An M4 x 10 cap screw, head 7 mm across and 4 mm high, clamps a brake's hub onto a motor shaft, and this piece passes its force to the hub. The hub's end face is 15.9 mm across with a 10 mm bore, and the shaft ends 1 mm inside it, with 7 mm of thread. Round the hub an armature with a 16 mm bore slides by 0.2 mm and extends 3 mm past the hub's end. The floor of a magnet pole lies 7.8 mm beyond the hub's end, and nothing here may disturb the field. The clamping force is taken as 3 kN. 5,000 a year.

The screw's head is smaller than the hub's 10 mm bore, so the piece has to bridge that bore and stay stiff. It also sits in the middle of a magnetic circuit, which calls for a non-magnetic metal: stainless steel 303, turned from bar.

The outside is 15 mm. That covers most of the hub's end and leaves 0.5 mm all round to the sliding armature.

The thickness is settled from both sides. At 3 mm the screw enters the shaft by 10 - 3 - 1 = 6 mm and stops 1 mm short of the thread's end; at 2 mm it would reach the thread's end with nothing to spare. With the 4 mm head on top, 0.8 mm is left to the pole. At 3 kN the washer bends over the bore's edge, 2.2 mm outside the middle of the head's seat: 3,000 x 2.2 / (2π x 8) = 131 MPa on average over its section, against a yield of about 240 MPa. The edge of the screw hole sees about twice the average and may yield a little. The bore is 4.3 mm, for an M4 screw.

The model, in OpenSCAD:

```openscad
// Hub washer.

$fn = 96;

BREAK = 0.3;  // broken edge
HUB_WASHER = [4.3, 15, 3];  // bore, outside, length

// Half the section of a ring, to be revolved about z.
module ring_section(bore, outside, length, edge = BREAK) {
    r = bore / 2;
    big = outside / 2;
    polygon([
        [r + edge, 0],
        [big - edge, 0],
        [big, edge],
        [big, length - edge],
        [big - edge, length],
        [r + edge, length],
        [r, length - edge],
        [r, edge]
    ]);
}

rotate_extrude()
    ring_section(HUB_WASHER[0], HUB_WASHER[1], HUB_WASHER[2]);
```
